A servo drives a hollow reducer through a toothed belt. This part holds the servo beside the reducer. Datum: the reducer's axis and end face; angles from the direction of the motor.

- Reducer: four M6 threads on a 170 mm circle at 80°, 125°, 235° and 280°.
- Pulley, hub flange and its screw heads turn up to 41 mm above the face; the belt's back runs at 73 mm radius. A turning hub of 78 mm passes through the middle.
- Servo: flange seat 52 mm above the face, axis at 122.4 mm, pilot 70 mm, four through holes for M5 on a 90 mm circle at 45°, with nuts under this part, 4.2 kg, 190 mm long. It must shift 2 mm either way to tension the belt.
- On half of the units a 16 Nm brake sits at the same 52 mm level: four M5 on a 136 mm circle at 45°, screws reaching 8 mm beyond its base.
- The reducer's axis may be upright or level.
- 600 a year.

Everything this part holds sits at one level, so a flat plate does the job: 8 mm S235, laser-cut, tapped and zinc-plated. It stands on 44 mm spacers, which leaves almost 3 mm over the turning screw heads. The spacers lie at 85 mm radius, 6 mm outside the belt's back.

The middle hole is 80 mm, 1 mm clear of the turning hub all round. The servo's pilot opening and its four screw holes are slots with 2 mm of travel each way, so the belt is tensioned by sliding the motor. The screw slots are 5.8 mm wide and the face of an M5 nut is 6.9 mm, so a bare nut would bear on only about 0.5 mm at each side and sink in. Each of the four nuts therefore sits on a 10 mm washer, 1 mm thick, which bears on 2.1 mm at each side. The M5x25 screws still reach 3 mm beyond the nuts. The brake's holes are tapped through, and its screws use the full 8 mm.

With the axis level, the servo hangs out 95 mm and bends the plate with 3.9 Nm. Beside the pilot opening about 52 mm of width remain, which gives 7 MPa. Thickness is therefore set by thread length and stiffness. The outline narrows toward the motor.

CAD program (FreeCAD, mm):

```python
"""Motor bracket. The reducer's axis is z and its end face lies at z = 160; x points to the motor."""

import math
import FreeCAD as App
import Part
from FreeCAD import Vector

CLEARANCE = {5: 5.5, 6: 6.6}
HUB_BORE = 70
BRACKET_Z = (204, 212)
JOINT_BELT = dict(pitch=5, teeth=115, large=90, small=36)  # HTD 5M
BRACKET = [(-65, -85, 14), (30, -98, 14), (166, -44, 8), (166, 44, 8), (30, 98, 14), (-65, 85, 14)]
SERVO_PILOT = 70
JOINT_TAKE_UP = 2
THICKNESS = BRACKET_Z[1] - BRACKET_Z[0]


def turn(radius, angle):
    return radius * math.cos(math.radians(angle)), radius * math.sin(math.radians(angle))


def circle_of(diameter, angles):
    return [turn(diameter / 2, a) for a in angles]


def corners(points):
    """Start, middle and end of each rounded corner."""
    spots, out = [Vector(x, y, BRACKET_Z[0]) for x, y, _ in points], []
    for k, p in enumerate(spots):
        come = (p - spots[k - 1]).normalize()
        go = (spots[(k + 1) % len(spots)] - p).normalize()
        bend = come.getAngle(go)
        radius = points[k][2]
        run, rise = radius * math.tan(bend / 2), radius / math.cos(bend / 2) - radius
        out.append((p - come * run, p + (go - come).normalize() * rise, p + go * run))
    return out


def plate(bends):
    """Arcs joined by lines, extruded through the bracket's thickness."""
    edges = []
    for (start, mid, end), following in zip(bends, bends[1:] + bends[:1]):
        edges.append(Part.Arc(start, mid, end).toShape())
        edges.append(Part.LineSegment(end, following[0]).toShape())
    return Part.Face(Part.Wire(edges)).extrude(Vector(0, 0, THICKNESS))


def slot(width, travel, u, v=0):
    """A slot along x, by which a belt is tensioned."""
    r, z = width / 2, BRACKET_Z[0]
    return plate([
        tuple(Vector(u + side * travel + x, v + y, z) for x, y in ((0, -side * r), (side * r, 0), (0, side * r)))
        for side in (1, -1)
    ])


def hole(diameter, u=0, v=0):
    return Part.makeCylinder(diameter / 2, THICKNESS + 2, Vector(u, v, BRACKET_Z[0] - 1))


def belt_layout(pitch, teeth, large, small):
    """Centre distance of the pulleys."""
    r1, r2, centres = large * pitch / math.tau, small * pitch / math.tau, teeth * pitch / 4
    for _ in range(30):
        lean = math.asin((r1 - r2) / centres)
        centres += (teeth * pitch - 2 * centres * math.cos(lean) - r1 * (math.pi + 2 * lean) - r2 * (math.pi - 2 * lean)) / 2
    return centres


JOINT_CENTRES = belt_layout(**JOINT_BELT)
BRACKET_BOLTS = circle_of(170, (80, 125, 235, 280))  # M6
SERVO_BOLTS = circle_of(90, range(45, 360, 90))  # M5
BRAKE_BOLTS = circle_of(136, range(45, 360, 90))  # M5, tapped

tools = [hole(HUB_BORE + 10), slot(SERVO_PILOT + 1, JOINT_TAKE_UP, JOINT_CENTRES)]
tools += [slot(CLEARANCE[5] + 0.3, JOINT_TAKE_UP, JOINT_CENTRES + x, y) for x, y in SERVO_BOLTS]  # each nut sits on a 10 mm washer
tools += [hole(CLEARANCE[6], x, y) for x, y in BRACKET_BOLTS]
tools += [hole(5, x, y) for x, y in BRAKE_BOLTS]

result = plate(corners(BRACKET)).cut(tools)
Part.show(result)
```
